- Lets a walking toy's foot roll forward but not back. Four per toy: 400,000 a year.
- Datum: the axle's axis and the middle of the roller. The axle is a fixed steel pin, 2.0 mm across.
- Side walls of the foot stand 9.6 mm each side of the middle.
- A rubber tyre, 10 mm across, 13.6 mm wide and centred, is stretched on. Its free bore is 6.4 mm.
- A falling pawl pivots 8 mm behind the axle. Its blade covers 7.2 to 9.3 mm from the middle, on one side, and its tip rests 3.9 mm from the axis.
- Backward creep at the tread before it locks: at most 2.5 mm.
- Must hold 2 N backward at the tread and carry 3 N of weight.
- Dust, hair and no upkeep.

The creep limit sets the ratchet. A 10 mm tyre rolls 31.4 mm a turn, so twelve teeth would creep 2.6 mm. Sixteen give 2.0 mm.

The teeth are 9 mm over their tips and 7.6 mm at the root, with radial locking faces. They fill the last 2.3 mm of one end, under the pawl's blade. Holding 2 N at the tread puts 2 × 5/3.9 = 2.6 N on one tooth, which is little for acetal.

The tyre's seat is about 7 mm across and stretches the 6.4 mm bore by about 8%, so it grips without glue. It goes on from the plain end, where a 5 mm collar leaves the way clear, and the ratchet stops it.

Overall length is 18.6 mm between walls 19.2 mm apart. The 2.2 mm bore turns dry on the pin, another reason for acetal. The gate sits in a 0.5 mm well in the end face, so its stub can't rub on the wall.

CAD program (FreeCAD, mm):

```python
"""Roller. Axis along x; it turns forward under the pawl and locks backward."""

import math
import FreeCAD as App
import Part
from FreeCAD import Vector

GATE_WELL_D, GATE_WELL_DEEP = 1.3, 0.5  # it takes a gate's vestige at a face that runs or seats
PLAY = 0.2
PIN_D = 2
TYRE_W = 13.6
ROLLER_W = 18.6
ROLLER_D = 7
RATCHET_TEETH, RATCHET_D, RATCHET_ROOT_D, RATCHET_W = 16, 9, 7.6, 2.3
ROLLER_GATE = (2.5, 0)  # on the ratchet's face
PAWL_AT = 42
AXIS = Vector(1, 0, 0)


def tan(degrees):
    return math.tan(math.radians(degrees))


def polar(x, r, degrees):
    return Vector(x, r * math.cos(math.radians(degrees)), r * math.sin(math.radians(degrees)))


def gate_well(at, face, taper=20):
    """The dimple for a pin gate's vestige. face: its height along x."""
    deep = GATE_WELL_DEEP + 0.1
    return Part.makeCone(GATE_WELL_D / 2, GATE_WELL_D / 2 + deep * tan(taper), deep, Vector(face - GATE_WELL_DEEP, *at), AXIS)


pitch, end = 360 / RATCHET_TEETH, ROLLER_W / 2
teeth = []
for k in range(RATCHET_TEETH):
    teeth += [
        polar(end - RATCHET_W, RATCHET_D / 2, PAWL_AT + k * pitch + 2),
        polar(end - RATCHET_W, RATCHET_D / 2, PAWL_AT + k * pitch + 5),
        polar(end - RATCHET_W, RATCHET_ROOT_D / 2, PAWL_AT + (k + 1) * pitch + 2),
    ]
ratchet = Part.Face(Part.makePolygon(teeth + teeth[:1])).extrude(AXIS * RATCHET_W)

hub = Part.makeCone(2.4, 2.5, end - TYRE_W / 2, Vector(-end, 0, 0), AXIS)
tyre = Part.makeCone(ROLLER_D / 2 - 0.1, ROLLER_D / 2 + 0.05, end - 1 + TYRE_W / 2, Vector(-TYRE_W / 2, 0, 0), AXIS)
roller = hub.fuse(tyre).fuse(ratchet).removeSplitter()

bore = Part.makeCylinder((PIN_D + PLAY) / 2, ROLLER_W, Vector(-end, 0, 0), AXIS)
roller = roller.cut(bore).cut(gate_well(ROLLER_GATE, end))

result = roller.removeSplitter()
Part.show(result)
```
